- Job: the hinge on which a small rotary table tilts through 90°, by hand and now and then.
- Datum: outer face of the clamped ear, 0; distances run along the pin.
- Clamped ear: 12 mm H7 hole, 0 to 14.5 mm.
- Tilting head: 12 mm H7 bore, 16.5 to 115.5 mm; it turns on the pin.
- Plain ear: 12 mm H7 hole, 115.7 to 125.5 mm. A flat-ended M5 set screw, square to the pin at 120.9 mm, bears on it here. The pin must still draw out for service, towards the clamped ear.
- Load: up to 1.2 kN across the pin at the clamped ear, when the tilt clamp holds a load at the table's rim.
- Up to 5 mm may stand out beyond the clamped ear.
- Cutting oil and chips; 2,000 a year.

Shear is small: 1.2 kN over 112 mm² is 11 MPa. What matters is a straight, round pin on which the head turns without shake, so it is C45, turned, ground along its length and blackened against rust.

The diameter is 11.96 mm, a running fit of 0.04 mm in the 12 mm holes. The length of 127.5 mm leaves it 2 mm proud of the clamped ear and about flush with the far face of the plain one.

The set screw would raise a burr on a plain pin and jam it in the bores. So it bears in a waist, 11 mm in diameter and 6 mm wide, where a burr stays below the running surface. The waist lies wholly inside the plain ear, away from the loaded section, and its shoulders also keep the pin from creeping out. Both ends are chamfered.

The part in CadQuery (millimetres):

```python
"""Pivot pin.

z = 0 is the end that stands 2 mm proud of the clamped ear; the pin runs from there towards -z.
EAR_OUT, LUG_IN and FAR_Y are counted along the pin from the table's centre, plus towards the plain ear.
FAR_Y is taken at the foot of the plain ear, whose far face leans in by 0.5 mm up to the pin.
"""

import cadquery as cq

RUN = 0.04  # play of a running fit, off the shaft
EDGE, LEAD_IN = 0.5, 0.8
FAR_Y = 60
PIVOT_D = 12
EAR_OUT = -66
LUG_IN = 49.7
PIVOT_L, PIVOT_PROUD, PIVOT_WAIST_D, PIVOT_WAIST_W = 127.5, 2, 11, 6
PIVOT_LOCK_Y = (LUG_IN + FAR_Y) / 2
PIVOT_WAIST_AT = EAR_OUT - PIVOT_PROUD - PIVOT_LOCK_Y

d, low = PIVOT_D - RUN, PIVOT_WAIST_AT - PIVOT_WAIST_W / 2

waist = (
    cq.Workplane("XY")
    .workplane(offset=low)
    .circle(PIVOT_D)
    .circle(PIVOT_WAIST_D / 2)
    .extrude(PIVOT_WAIST_W)
)

pin = (
    cq.Workplane("XY")
    .circle(d / 2)
    .extrude(-PIVOT_L)
    .faces(">Z").edges().chamfer(LEAD_IN)
    .faces("<Z").edges().chamfer(EDGE)
    .cut(waist)
)

result = pin
```
